A ring-shaped motor rotor has to be carried on a much thinner shaft. The carrier also keeps the shaft's two bearings apart. Measured from the front bearing's inner ring:

- Shaft: 19.99 mm, 4,140 rpm. A parallel key, 2 mm wide, stands 0.8 mm proud of it from 17 to 25 mm. The carrier slides on from the rear, over the key.
- Bearings: the inner rings' faces lie 26 mm apart and bear from 20.3 to 22 mm diameter. A nut presses them together with 4 kN.
- Fixed parts near the front bearing leave a 25 mm bore up to 4.2 mm, and screw heads reach 6.2 mm.
- Rotor: steel ring, 33 mm bore, 12 mm long, front face at 9 mm, bonded on.
- Torque: 1.0 N m at peak. Low inertia is wanted.

Make 1,500 a year.

Low inertia points to aluminium, and the clamp decides whether it is strong enough. The bearing rings touch the end faces on about 45 mm², so 4 kN presses with some 89 MPa, a third of what 6061-T6 yields at.

The necks are 24 mm across, which leaves 0.5 mm to the fixed bore in front. A 35 mm collar, 1.5 mm thick, stops the rotor at 9 mm and stays 1.3 mm behind the screw heads. The rotor sits on two lands of 32.97 mm, each 3 mm wide; the waist between them takes weight out. Together they bond on about 600 mm², and 1.0 N m is 61 N there, or 0.1 MPa.

The rotor's seat and the bore are turned in one chucking, so the magnets run true. The keyway is broached from end to end, 2.04 mm wide, to slide over the key. Its roof leaves 1 mm of neck.

The model, in CadQuery:

```python
"""Rotor carrier."""

import math
import cadquery as cq

RING_Z = 13
RING_W = 13
FLEX_T = 3.5
HOUSING_L = 23
FLEX_Z = RING_Z + RING_W
HOUSING_Z = FLEX_Z + FLEX_T
SHIELD_Z = HOUSING_Z + HOUSING_L
EDGE = 0.3
BREAK = 0.2
TRUE_FIT = 0.01  # the shaft is this much smaller than its bearings' bore
PILOT_FIT = 0.02  # the carrier's bore is this much larger than the shaft
GLUE_GAP = 0.03  # off a bonded seat
SHAFT_BEARING = (20, 27, 4)  # 6704-2RS
STACK = 10
ROTOR_BORE, ROTOR_L = 33, 12
FRONT_SEAT = -6
STATOR_SEAT = 8
FRONT_BEARING_Z = HOUSING_Z + FRONT_SEAT
STATOR_Z = HOUSING_Z + STATOR_SEAT
ROTOR_Z = STATOR_Z - (ROTOR_L - STACK) / 2
REAR_SEAT = 1
REAR_BEARING_Z = SHIELD_Z + REAR_SEAT
SHAFT_D = SHAFT_BEARING[0]
JOURNAL_D = SHAFT_D - TRUE_FIT
CARRIER_Z = FRONT_BEARING_Z + SHAFT_BEARING[2]
CARRIER_L = REAR_BEARING_Z - CARRIER_Z
CARRIER_SEAT = ROTOR_Z - CARRIER_Z
NECK_D, COLLAR_D, COLLAR_T, LAND_W = 24, 35, 1.5, 3
CARRIER_OUT = [(NECK_D, 0, BREAK), (NECK_D, CARRIER_SEAT - COLLAR_T), (COLLAR_D, CARRIER_SEAT - COLLAR_T, EDGE), (COLLAR_D, CARRIER_SEAT, BREAK),
               (ROTOR_BORE - GLUE_GAP, CARRIER_SEAT), (ROTOR_BORE - GLUE_GAP, CARRIER_SEAT + ROTOR_L, 0.4), (NECK_D, CARRIER_SEAT + ROTOR_L), (NECK_D, CARRIER_L, BREAK)]
CARRIER_IN = [(JOURNAL_D + PILOT_FIT, 0, EDGE), (JOURNAL_D + PILOT_FIT, CARRIER_L, EDGE)]
WAIST_D, WAIST_Z, WAIST_W = NECK_D + 1, CARRIER_SEAT + LAND_W, ROTOR_L - 2 * LAND_W
KEY_W = 2
KEY_PLAY = 0.04
KEY_HUB_DEPTH = 1
KEY_ROOF = SHAFT_D / 2 + KEY_HUB_DEPTH


def corners(outside, inside):
    """The closed outline as (radius, z), with its chamfers."""
    loop, points = outside + inside[::-1], []
    for k, (d, z, *cut) in enumerate(loop):
        for near in (loop[k - 1], loop[(k + 1) % len(loop)]) if cut else ():
            run = math.hypot((near[0] - d) / 2, near[1] - z)
            points.append((d / 2 + (near[0] - d) / 2 * cut[0] / run, z + (near[1] - z) * cut[0] / run))
        if not cut:
            points.append((d / 2, z))
    return points


waist = (
    cq.Workplane("XY", origin=(0, 0, WAIST_Z))
    .circle(COLLAR_D / 2)
    .circle(WAIST_D / 2)
    .extrude(WAIST_W)
)
keyway = cq.Workplane("XY").box(KEY_ROOF, KEY_W + KEY_PLAY, CARRIER_L, centered=(False, True, False))

carrier = (
    cq.Workplane("XZ")
    .polyline(corners(CARRIER_OUT, CARRIER_IN))
    .close()
    .revolve(360, (0, 0, 0), (0, 1, 0))
    .cut(waist)
    .cut(keyway)
)

result = carrier
```
